Three motors stand one above another behind a robot's elbow, and need a cover against alkaline jets from above, behind and below. Separate flat side plates, 300 mm apart inside, close the left and right and carry the whole cover. From the elbow's axis, x forward and z up, the motors' centres are at z 97, -55 and -207 mm. They are 126 mm square and end at x -304, -385 and -304. The arm's casting ends at x -80, where it reaches from z 188 to -298, and narrows forward; the cover must overlap it. The cover comes off for service, and 300 are wanted each year.

With flat sides already there, what remains is a band round the top, rear and bottom. I fold it from one strip of 2.28 mm stainless 304, 300 mm wide, so the only seams are those along the side plates, where it can be welded. Its only holes are four drains, since the sides carry it.

The middle motor stands 81 mm further back than the others. A flat rear would have to clear it over the full height; instead the rear bulges to x -397 at the middle, through a soft bend of 120 mm radius, and draws in to -356 at the top. The other folds have a 2.5 mm inside radius.

The top runs level at z 214 to x -20, about 24 mm clear of the casting's rear edge. The bottom rises by 6 degrees toward the front to follow the narrowing casting, and clears its rear edge by about 7 mm.

Liquor can get in through the open gap over the casting. Without drains it would stand up to 22 mm deep behind the bottom's front lip with the arm level, and with the arm raised 7 degrees or more it could rise to the lowest motor before it spilled over that lip. So the bottom has four 12 mm drain holes, at x -355 and x -260, each 15 mm in from a side plate, where a jet from below misses the motors. They keep the liquor off the motors with the arm raised up to 80 degrees. Nearer upright it gathers against the rear, out of their reach, and can stand round the middle motor's end. With the arm tipped back past upright it can stand deeper, and reach the top motor too. So the arm mustn't be left upright, or past upright, under the jets.

The part in FreeCAD (millimetres):

```python
"""Elbow hood.

The corners are given in x and z from the elbow's axis, but the solid is built from its top panel, upside down:
the origin is at the left end of the top's front edge, on the outside (x -20, z 214 from the elbow's axis);
x runs across the strip to the right, y to the rear and z down.
"""

import math

import FreeCAD as App
import Part
from FreeCAD import Vector

FOREARM_DROP = 55

SHEET = 2.28
BEND_RADIUS = 2.5


def setback(angle, radius=BEND_RADIUS, thickness=SHEET):
    return (radius + thickness) * math.tan(math.radians(abs(angle)) / 2)


def strip(corners, width, holes=None, thickness=SHEET):
    """A strip folded along corners (x, y, bend radius), which run round its outside."""
    across = Vector(1, 0, 0)
    points = [Vector(0, corners[0][0] - c[0], corners[0][1] - c[1]) for c in corners]
    headings = [(b - a).normalize() for a, b in zip(points, points[1:])]
    inward = [across.cross(heading) for heading in headings]

    def side(depth):
        """The edges of the section at a depth below the outside, from the first corner to the last."""
        edges = []
        start = points[0] + inward[0] * depth
        for k in range(1, len(headings)):
            bend = corners[k][2]
            angle = math.degrees(headings[k - 1].getAngle(headings[k]))
            back = setback(angle, bend, thickness)
            centre = points[k] - headings[k - 1] * back + inward[k - 1] * (bend + thickness)
            radius = bend + thickness - depth
            first = centre - inward[k - 1] * radius
            middle = centre - (inward[k - 1] + inward[k]).normalize() * radius
            last = centre - inward[k] * radius
            edges.append(Part.LineSegment(start, first).toShape())
            edges.append(Part.Arc(first, middle, last).toShape())
            start = last
        edges.append(Part.LineSegment(start, points[-1] + inward[-1] * depth).toShape())
        return edges

    front = Part.LineSegment(points[0] + inward[0] * thickness, points[0]).toShape()
    end = Part.LineSegment(points[-1], points[-1] + inward[-1] * thickness).toShape()
    section = Part.Wire(side(0) + [end] + side(thickness)[::-1] + [front])
    sheet = Part.Face(section).extrude(across * width)

    for k, panel_holes in (holes or {}).items():
        for x, y, d in panel_holes:
            base = points[k] + across * x + headings[k] * y - inward[k]
            sheet = sheet.cut(Part.makeCylinder(d / 2, thickness + 2, base, inward[k]))
    return sheet


HOOD_SIDE = 150
ELBOW_HOOD_CORNERS = [(-20, 214, 0), (-356, 214, BEND_RADIUS), (-398, -FOREARM_DROP, 120), (-374, -320, BEND_RADIUS), (-245, -324, BEND_RADIUS), (-30, -302, 0)]
# Drains in the rear part of the bottom: the front pair empties it with the arm level, the rear pair with the arm raised
DRAIN_D, DRAIN_INSET = 12, 15
ELBOW_HOOD_DRAINS = [(across, x - ELBOW_HOOD_CORNERS[3][0], DRAIN_D) for x in (-355, -260) for across in (DRAIN_INSET, 2 * HOOD_SIDE - DRAIN_INSET)]

result = strip(ELBOW_HOOD_CORNERS, 2 * HOOD_SIDE, {3: ELBOW_HOOD_DRAINS})
Part.show(result)
```
